One shaft design has to serve three winding spindles in a label printer, 300 a year in all. It turns in two 608 bearings with 8 mm bores.

Datum: the rear face of the rear bearing. The front bearing ends 19.5 mm ahead of it. From there a drum sits on the shaft and must support paper lying between 25 and 129 mm ahead. The printer's door is 165 mm ahead. Behind the bearings, two spindles carry a clutch hub, from 5 to 30 mm back, with an M3 set screw 8.5 mm back. The third carries a brake hub with its set screw 20.5 mm back. The drum is held by an M4 set screw 133 mm ahead. All set screws point the same way. Torque is up to 0.15 N m, and the paper pulls sideways with about 15 N. The shaft must not slide forward when an operator pulls a core off the drum.

Bearings, clutch and brake all want a true 8 mm, so I cut the shaft from ground, hardened bar and leave the diameter alone. It needs only facing, one groove and two flats.

It is 171 mm long: 32 mm behind the datum, just past the clutch, and 139 mm ahead, so the drum is held beyond the paper's edge. The 15 N pull acts 57 mm beyond the front bearing. That is 0.86 N m, or 17 MPa in an 8 mm shaft.

A groove for a 6 mm retaining clip has its flank exactly at the rear bearing's face, so when a core is pulled, the clip holds the shaft, and the set screws of clutch and brake stay unloaded.

Both flats are 1 mm deep and face the same way. The rear one is 25 mm long and lies under the set screws of clutch and brake alike, so one shaft fits all three places. The front one covers the last 11 mm, for the drum's screw. The screws' burrs stay below the round, and the hubs still slide off.

The part in build123d (millimetres):

```python
"""Spindle shaft, from its rear end forward along z; the rear bearing's rear face lies at z = 32. Flats toward y take the set screws of drum, clutch and brake."""

from build123d import *

Z = Vector(0, 0, 1)
CUT = Mode.SUBTRACT
LEAD_IN = 0.5
WALL_X = -172
WALL_T = 6
WALL_FACE = WALL_X + WALL_T
HOUSING_SEAT = 3
SHAFT_D, SHAFT_X, SHAFT_FLAT, SHAFT_CLIP = 8, (-201, -30), (1, 22), (6, 0.7)


def block(xs, ys, zs, mode=Mode.ADD):
    with Locations((sum(xs) / 2, sum(ys) / 2, sum(zs) / 2)):
        Box(abs(xs[1] - xs[0]), abs(ys[1] - ys[0]), abs(zs[1] - zs[0]), mode=mode)


def seat(point, way):
    """A place at that point whose z points that way."""
    return Plane(origin=point, z_dir=way).location


def turned(profile, points=((0, 0, 0),), way=Z, mode=Mode.ADD):
    """Revolves (diameter, height) pairs about an axis through each point."""
    half = Face(Wire.make_polygon([(d / 2, 0, h) for d, h in profile]))
    body = Solid.revolve(half, 360, Axis.Z)
    add([seat(p, way) * body for p in points], mode=mode)


def pair(centre, apart):
    return (centre - apart / 2, centre + apart / 2)


def chamfered(d, long, edge=LEAD_IN):
    return [(0, 0), (d - 2 * edge, 0), (d, edge), (d, long - edge), (d - 2 * edge, long), (0, long)]


def clip_groove(d, clip, end):
    """The DIN 6799 groove whose far flank lies at that height."""
    turned([(clip[0], end - clip[1] - 0.05), (d + 1, end - clip[1] - 0.05), (d + 1, end), (clip[0], end)], mode=CUT)


SHAFT_LONG, SHAFT_GROOVE = SHAFT_X[1] - SHAFT_X[0], WALL_FACE - HOUSING_SEAT - SHAFT_X[0]

with BuildPart() as shaft:
    turned(chamfered(SHAFT_D, SHAFT_LONG))
    clip_groove(SHAFT_D, SHAFT_CLIP, SHAFT_GROOVE)
    deep, long = SHAFT_FLAT
    for ends in ((0, long + 3), (SHAFT_LONG - long / 2, SHAFT_LONG)):
        block(pair(0, SHAFT_D), (SHAFT_D / 2 - deep, SHAFT_D), ends, CUT)

result = shaft.part
```
